As the magnet body of a spring-applied brake, this part pulls a steel plate (40 mm bore, 72 mm outside) across 0.12 mm against nine springs, each 3.8 mm thick and giving 21 N at 10.92 mm length with the brake closed. From its rear seat it slides over a 39.97 mm boss inside a 74 mm housing bore, has 14 mm of length, and takes M3 screws at 31.8 mm radius, at angles that run anticlockwise seen from behind: three from behind at 50 degrees and every 120, three from the front at 10 degrees and every 120. It holds a potted coil, 47.5 to 57.5 mm in diameter and 10.3 mm long, and at the top (90 degrees) a radial connector 5.9 mm wide and 4.5 mm thick, centred 10.5 mm ahead of the seat; it carries 3.0 N m near 120 °C, and 20,000 are needed a year.

The body must conduct flux well and hold a groove, nine pockets and a slot. Pressing soft iron powder and sintering it forms all of them at once, where milling would take many passes. The poles, back and bore are then ground, because the air gap is only 0.12 mm, and six M3 holes are tapped through.

It is 13.5 mm long and 72 mm across. The coil groove runs from 47 to 58 mm in diameter. Groove and spring pockets share a depth of 10.8 mm, so one punch makes both; with the gap this gives the springs their 10.92 mm. A 2.7 mm back remains.

The pockets are 4 mm wide at 32.5 mm radius, in the broad outer pole, with 1.5 mm of iron on either side. A slot 6 mm wide, open to the front and the rim, takes the connector.

CAD program (FreeCAD, mm):

```python
"""Brake yoke. z = 0 is the pole face, at the front; z runs rearward to the seat at YOKE_L, and y is up.

Names in _AT are distances behind the face of the motor's mounting flange.
"""

import math
import FreeCAD as App
import Part
from FreeCAD import Vector

BOND = 0.05  # room for epoxy
HOUSING_AT, HOUSING_L = 10, 89
SHIELD_AT = HOUSING_AT + HOUSING_L
SPIGOT_L = 3.5
REAR_BOSS_D = 40
BRAKE_D = 72
YOKE_L = 13.5
YOKE_AT = SHIELD_AT - SPIGOT_L - YOKE_L
COIL_GROOVE_IN, COIL_GROOVE_OUT, COIL_GROOVE_DEPTH = 47, 58, 10.8
BRAKE_R, SPRING_R = 31.8, 32.5  # the circles of the screws and of the springs
SPRINGS, SPRING_ANGLE, SPRING_POCKET = 9, 30, 4
PLATE_SCREW_ANGLE, MOUNT_SCREW_ANGLE = 10, 50
BRAKE_HEADER_W = 5.9
BRAKE_HEADER_T = 4.5
BRAKE_OUTLET_AT = 85


def spot(radius, angle):
    return radius * math.cos(math.radians(angle)), radius * math.sin(math.radians(angle))


def spots(radius, count, angle=0):
    return [spot(radius, angle + k * 360 / count) for k in range(count)]


def half_section(corners):
    """An outline of (radius, z), to revolve about z."""
    points = [Vector(r, 0, z) for r, z in corners]
    return Part.Face(Part.makePolygon(points + points[:1]))


def yoke_hollows():
    """Coil groove and spring pockets, which one punch forms."""
    groove = Part.makeCylinder(COIL_GROOVE_OUT / 2, COIL_GROOVE_DEPTH).cut(
        Part.makeCylinder(COIL_GROOVE_IN / 2, COIL_GROOVE_DEPTH))
    pockets = [Part.makeCylinder(SPRING_POCKET / 2, COIL_GROOVE_DEPTH, Vector(x, y, 0))
               for x, y in spots(SPRING_R, SPRINGS, SPRING_ANGLE)]
    return [groove] + pockets


def header_slot():
    """A slot from the middle of the coil groove out through the rim."""
    width = BRAKE_HEADER_W + 2 * BOND
    start = (COIL_GROOVE_IN + COIL_GROOVE_OUT) / 4
    return Part.makeBox(width, BRAKE_D / 2, HEADER_SLOT_DEPTH, Vector(-width / 2, start, 0))


HEADER_SLOT_DEPTH = BRAKE_OUTLET_AT + BRAKE_HEADER_T / 2 - YOKE_AT
YOKE_BORE = [(REAR_BOSS_D / 2, 0), (REAR_BOSS_D / 2, YOKE_L - 0.4), (REAR_BOSS_D / 2 + 0.4, YOKE_L)]
YOKE_THREADS = spots(BRAKE_R, 3, PLATE_SCREW_ANGLE) + spots(BRAKE_R, 3, MOUNT_SCREW_ANGLE)

yoke = half_section([*YOKE_BORE, (BRAKE_D / 2, YOKE_L), (BRAKE_D / 2, 0)]).revolve(
    Vector(0, 0, 0), Vector(0, 0, 1), 360)
for hollow in yoke_hollows():
    yoke = yoke.cut(hollow)
yoke = yoke.cut(header_slot())
for x, y in YOKE_THREADS:
    yoke = yoke.cut(Part.makeCylinder(3 / 2, YOKE_L + 2, Vector(x, y, -1)))

result = yoke.removeSplitter()
Part.show(result)
```
